Closes the gear case of a tool that turns round an overhead line; the line enters from above through a 32 mm gap in the ring gear.

From the ring's axis (across, up), mm:
- Case: 116 wide, from −94 to 34 up, with a foot 34 wide below that, down to −122, which needs no cover; M4 threads at (±48, 22), (±31, −80).
- Two idler pins, 8 mm, at (±31.2, −47.7), within 0.02, reaching 7 mm in. Each carries up to 615 N, half of it here.
- Bronze ring guide: 66 mm barrel, 7 mm long; three M3 screws on a 73 mm circle at 10, 170 and 270 degrees.
- M4 screws to a box behind the case pass at (−47, 0) and (−47, −18).
- Two brush blocks outside: M3 at radius 50, 6 to each side of the 220 and 320 degree lines.
- Rotating parts pass 8.4 mm outside, and 6 mm beyond a radius of 58.
- 50 a year, outdoors.

The cover is the second bearing wall for the idlers, so it is a stiff 8 mm plate of 6061-T6 and not a sheet lid. That thickness holds the 7 mm of pin and of guide barrel. Each pin presses with 308 / (8 × 7) = 5.5 MPa.

Both pin holes are round and reamed: they set the gears' centre distance, so a slot is not allowed here. Laser cutting cannot hold 0.02 mm. It makes the outline only; the 66 mm seat and all holes are done on the mill.

The outline follows the case, without its foot. The 66 mm seat cuts into the mouth, which is 42 mm wide at its narrowest, 5 mm more than the ring's gap on each side, and widens to 59 mm at the top, over the rounded corners, to lead the line in.

The M4 screws are countersunk, which leaves all the room outside to brushes and leads. The brushes and the ring guide screw into threads in the plate.

CAD program (FreeCAD, mm):

```python
"""Gear cover."""

import FreeCAD as App
import Part
from FreeCAD import Vector
from math import cos, radians, sin, tan

CLEAR = {2.5: 2.9, 3: 3.4, 4: 4.5, 5: 5.5, 6: 6.6}  # ISO 273 medium
SUNK_HEAD = {3: 6.72, 4: 8.96, 5: 11.2}  # ISO 10642
PLATE = 8
LEAD_IN_SIZE = 0.5
MODULE = 1.5
RING_TEETH = 52
IDLER_TEETH = 24
IDLER_ANGLE = 33.16
RING_GAP = 32
CASE_HALF = 58
CASE_TOP = 34
CASE_BOTTOM = -94
ARC_D = 66
ARC_SCREWS = (73, (10, 170, 270))
COVER_SCREWS, HEAD_BOX_SCREWS = [(-48, 22), (48, 22), (-31, -80), (31, -80)], [(-47, 0), (-47, -18)]
BRUSH_ANGLES = (220, 320)


def polar(r, angle):
    return r * cos(radians(angle)), r * sin(radians(angle))


def circle(pcd, angles):
    return [polar(pcd / 2, angle) for angle in angles]


def handed(side, points):
    return [(side * p[0], *p[1:]) for p in points]


def on(z, points):
    return [(Vector(x, y, z), DOWN) for x, y in points]


def under(z, points):
    return [(Vector(x, y, z), UP) for x, y in points]


UP = Vector(0, 0, 1)
DOWN = Vector(0, 0, -1)
IDLERS = [polar(MODULE * (RING_TEETH + IDLER_TEETH) / 2, 270 + side * IDLER_ANGLE) for side in (-1, 1)]


def outline(corners, radius=0):
    """A polygon with round corners; a corner may bring its own radius."""
    points = [Vector(corner[0], corner[1], 0) for corner in corners]
    bends = []
    for i, (x, y, *own) in enumerate(corners):
        p = points[i]
        r = own[0] if own else radius
        if not r:
            bends.append((p,))
            continue
        back = (points[i - 1] - p).normalize()
        ahead = (points[(i + 1) % len(points)] - p).normalize()
        half = back.getAngle(ahead) / 2
        inward = (back + ahead).normalize()
        length = r / tan(half)
        bends.append((p + back * length, p + inward * (r / sin(half) - r), p + ahead * length))

    edges = []
    for i, bend in enumerate(bends):
        edges.append(Part.LineSegment(bends[i - 1][-1], bend[0]).toShape())
        if len(bend) == 3:
            edges.append(Part.Arc(*bend).toShape())
    return Part.Face(Part.Wire(edges))


def slab(corners, thickness, radius=0):
    return outline(corners, radius).extrude(UP * thickness)


def drill(part, seats, d, depth):
    return part.cut([Part.makeCylinder(d / 2, depth, p, way) for p, way in seats])


def lead_in(part, seats, d, size=LEAD_IN_SIZE):
    return part.cut([Part.makeCone(d / 2 + size, d / 2, size, p, way) for p, way in seats])


def seat(part, seats, d, depth):
    """A reamed or bored hole with its lead-in."""
    return lead_in(drill(part, seats, d, depth), seats, d)


def countersunk(part, seats, size, depth):
    part = drill(part, seats, CLEAR[size], depth)
    return lead_in(part, seats, CLEAR[size], (SUNK_HEAD[size] - CLEAR[size]) / 2)


CASE_MOUTH = [(28, CASE_TOP), (RING_GAP / 2 + 1, 20, 2), (RING_GAP / 2 + 1, 0, 0), (-RING_GAP / 2 - 1, 0, 0), (-RING_GAP / 2 - 1, 20, 2), (-28, CASE_TOP)]
CASE_SIDES = [(-CASE_HALF, CASE_TOP, 8), (-CASE_HALF, -64, 10), (-36, CASE_BOTTOM, 8)]
CASE_OUTLINE = CASE_SIDES + handed(-1, CASE_SIDES)[::-1] + CASE_MOUTH
BRUSH_SCREWS = [(50, -6), (50, 6)]
BRUSH_PLACES = [App.Rotation(UP, angle) for angle in BRUSH_ANGLES]  # further apart than the gap is wide

cover = slab(CASE_OUTLINE, PLATE, 3)
cover = drill(cover, under(0, [(0, 0)]), ARC_D, PLATE)
cover = seat(cover, under(0, IDLERS), 8, PLATE)
cover = drill(cover, under(0, circle(*ARC_SCREWS)), 3, PLATE)
cover = countersunk(cover, on(PLATE, COVER_SCREWS + HEAD_BOX_SCREWS), 4, PLATE)
cover = drill(cover, [(place.multVec(p), way) for place in BRUSH_PLACES for p, way in on(PLATE, BRUSH_SCREWS)], 3, PLATE)

result = cover
Part.show(result)
```
